- Houses a satellite receiver on a quadcopter's nose and shades the camera's lens.
- Datum: centre of the top plate's upper face; nose toward -y. The plate is 2 mm thick.
- The plate is forked here: open between its prongs from y = -47.5 forward, 15 mm wide there and at least 18 mm from y = -50 on. The prongs end at y = -83.1.
- M3 screws go down into posts at (±12.2, -80), with metal bushes: 5.6 mm spigot, 6.6 mm flange 0.6 mm thick, 2 mm long in all. No other screws are available.
- Receiver: 16 x 16 mm board, 9.3 mm deep overall, centred at y = -61.5. The patch must see the sky; the socket faces down through the fork.
- The lens's rim, 16.6 mm across, reaches 16.8 mm from a pivot at y = -68.8, z = -15.4, and tilts up to 30°.
- Knocks, sun, dust. 10,000 a year.

The signal has to pass through the roof and the nose gets hit, so I choose TPU, injection-moulded in one piece.

The receiver is taped under a roof 1.6 mm thick, patch upward. Its inner face is 7.4 mm above the plate, so the 9.3 mm deep module dips into the fork and its socket can be reached from below.

With screws only at the front, the back needs another hold. A tongue 10 mm wide hooks 5 mm under the plate's edge behind the fork; the cover slides back onto it and is then screwed down. At the screws the ears are 2 mm thick, with a counterbore for the bush's flange, so metal takes the clamping force. Caps with a thin lip wrap the prongs' tips.

The sloping front carries a visor. I scoop it to the lens's outline at 30° plus 0.5 mm, so it doesn't limit the tilt. Alone it wouldn't shade the glass: it ends at y = -78, and the upper edge of the lens's rim is at y = -79.2 at 30° and further forward at less tilt. So a peak 14 mm wide and 2 mm thick runs forward to y = -87, its underside at z = 6, above the grooves; this covers the 13.6 mm glass from a sun overhead at every tilt. The mould needs a slide that draws forward from under the peak. At 30° the peak's edge stands about 44° above the lens's axis, close to the upper limit of a usual wide lens's view, so the camera's picture must be checked for it. Three shallow grooves mark the front.

The part in CadQuery (millimetres):

```python
"""GPS cover."""

import math
import cadquery as cq

TOP_T = 2
COLLAR_D = 6.6
SPIGOT_D = 5.6
BUSH_L, BUSH_FLANGE_T, BUSH_PLAY = 2, 0.6, 0.1
POST_L = 25
FRONT_POST = (12.2, -80)
TOP_FORK = [(7.5, -47.5, 3), (11.5, -53, 3), (11.5, -72, 3), (9.1, -76.5, 3), (9.1, -83.1, 3), (15.3, -83.1, 3), (15.3, -76, 10), (20.2, -36, 4)]
CAMERA_Y = -68.8
CAMERA_Z = 11.6
CAMERA_TILT_MAX = 30
LENS_D = 16.6
LENS_FRONT = 16.8
LENS_PLAY = 0.5
RING_D = 8
COVER = [(0, 11.9, -76, -47.8, 3.5, 4.5), (7.3, 9.2, -70.4, -53, 2.7, 2.6), (9, 6.4, -69.1, -55.5, 0.4, 0.6)]
COVER_ROOM = [(-4, 11.9, -77.2, -47, 3.6, 5), (7.4, 7.4, -68.4, -54.6, 1.2, 1.2)]
COVER_EAR_T, COVER_FLANGE_HALF, COVER_BROW = BUSH_L, 12.9, 1.5
VISOR = [(8, 0), (8, -3.2, 1.6), (4.6, -3.2, 2), (0, -0.5, 6)]  # in the sloping front, scooped for the lens
PEAK, PEAK_Z, PEAK_T = [(7, -87, 2), (7, -68)], 6, 2  # reaches over the glass at every tilt; its root is inside the front wall
COVER_GROOVES, GROOVE_W, GROOVE_DEPTH = [(4.8, 6.4), (2.6, 8.4), (0.4, 6.4)], 1.7, 0.4  # height, length
TONGUE_W, TONGUE_T, TONGUE_L, TONGUE_ROOT = 10, 2, 5, TOP_FORK[0][1] - 0.1  # hooks under the top plate behind the fork
SIDES = (-1, 1)
FRONT_POSTS = [(s * FRONT_POST[0], FRONT_POST[1]) for s in SIDES]


def outline(workplane, corners):
    """A closed wire with straight sides through corners (x, y) or (x, y, radius)."""
    points = [cq.Vector(c[0], c[1]) for c in corners]
    runs = []
    for k, (corner, p) in enumerate(zip(corners, points)):
        radius = corner[2] if len(corner) > 2 else 0
        back, on = (points[k - 1] - p).normalized(), (points[(k + 1) % len(points)] - p).normalized()
        half = back.getAngle(on) / 2
        tangent = radius / math.tan(half)
        runs.append((p + back * tangent, p + (back + on).normalized() * (radius / math.sin(half) - radius), p + on * tangent) if radius else (p,))
    start = runs[-1][-1]
    wire = workplane.moveTo(start.x, start.y)
    for run in runs:
        wire = wire.lineTo(run[0].x, run[0].y)
        if len(run) == 3:
            wire = wire.threePointArc(run[1], run[2])
    return wire.close()


def flip_x(corners):
    return [(-c[0], *c[1:]) for c in reversed(corners)]


def both_sides(corners):
    return corners + flip_x([c for c in corners if c[0]])


def cover_body(levels):
    """A faceted solid through eight-sided levels."""
    rings = [[(x, y, z) for x, y in both_sides([(half - a, front), (half, front + a), (half, back - b), (half - b, back)])] for z, half, front, back, a, b in levels]
    facets = [(low[k - 1], low[k], high[k], high[k - 1]) for low, high in zip(rings, rings[1:]) for k in range(8)]
    faces = [cq.Face.makeFromWires(cq.Wire.makePolygon(points, close=True)) for points in (rings[0][::-1], *facets, rings[-1])]
    return cq.Solid.makeSolid(cq.Shell.makeShell(faces))


def lens_room():
    """What the lens needs at full tilt, in the cover's coordinates."""
    return (
        cq.Workplane("XY")
        .circle(LENS_D / 2 + LENS_PLAY)
        .extrude(LENS_FRONT + LENS_PLAY)
        .rotate((0, 0, 0), (1, 0, 0), 90 - CAMERA_TILT_MAX)
        .translate((0, CAMERA_Y, CAMERA_Z - POST_L - TOP_T))
    )


def make_gps_cover():
    """Houses the GPS module in the top plate's fork; a peak above the visor shades the lens."""
    x, y = FRONT_POST
    (_, _, low, *_), (high_z, _, high, *_) = COVER[:2]
    slope = (high - low) / high_z

    def front_plane(z):
        return cq.Workplane(cq.Plane(origin=(0, low + slope * z, z), xDir=(1, 0, 0), normal=(0, -1, slope)))

    cover = cq.Workplane(obj=cover_body(COVER)).faces(">Z").edges("<Y").fillet(COVER_BROW)

    flange = both_sides([(6.5, -74.2), (x - 2.5, y), (x + 2.5, y), (x + 2.6, y + 2), (COVER_FLANGE_HALF, -71, 3), (COVER_FLANGE_HALF, -53.2, 2), (8, TONGUE_ROOT, 2)])
    cover = cover.union(outline(cq.Workplane("XY"), flange).extrude(COVER_EAR_T))
    cover = cover.union(
        cq.Workplane("XY", origin=(0, 0, -TOP_T))
        .pushPoints(FRONT_POSTS)
        .circle(RING_D / 2)
        .extrude(TOP_T + COVER_EAR_T)
    )

    # the caps keep a lip round the fork's tips
    cover = cover.cut(cq.Workplane("XY").pushPoints(FRONT_POSTS).circle(RING_D / 2 - 0.75).extrude(-TOP_T))
    cover = cover.cut(
        cq.Workplane("XY")
        .pushPoints([(px, py + 2) for px, py in FRONT_POSTS])
        .rect(RING_D + 1, 5)
        .extrude(-TOP_T)
    )

    visor = outline(front_plane(0), both_sides(VISOR)).val()
    cover = cover.union(cq.Workplane(obj=cq.Solid.extrudeLinear(visor, [], cq.Vector(0, 2.5, 0))))
    cover = cover.union(outline(cq.Workplane("XY", origin=(0, 0, PEAK_Z)), both_sides(PEAK)).extrude(PEAK_T))

    cover = cover.cut(cq.Workplane(obj=cover_body(COVER_ROOM))).cut(lens_room())

    hook = [(-TONGUE_T, 0.5), (-TONGUE_T, -TOP_T - TONGUE_T, 1), (TONGUE_L, -TOP_T - TONGUE_T), (TONGUE_L, -TOP_T - 0.8), (TONGUE_L - 1.5, -TOP_T), (0, -TOP_T), (0, 0.5)]
    cover = cover.union(outline(cq.Workplane("YZ", origin=(0, TONGUE_ROOT, 0)), hook).extrude(TONGUE_W / 2, both=True))

    cover = (
        cover.copyWorkplane(cq.Workplane("XY", origin=(0, 0, COVER_EAR_T)))
        .pushPoints(FRONT_POSTS)
        .cboreHole(SPIGOT_D + BUSH_PLAY, COLLAR_D + BUSH_PLAY, BUSH_FLANGE_T, COVER_EAR_T)
    )
    for z, length in COVER_GROOVES:
        cover = cover.cut(front_plane(z).slot2D(length, GROOVE_W).extrude(-GROOVE_DEPTH, taper=20))
    return cover


result = make_gps_cover()
```
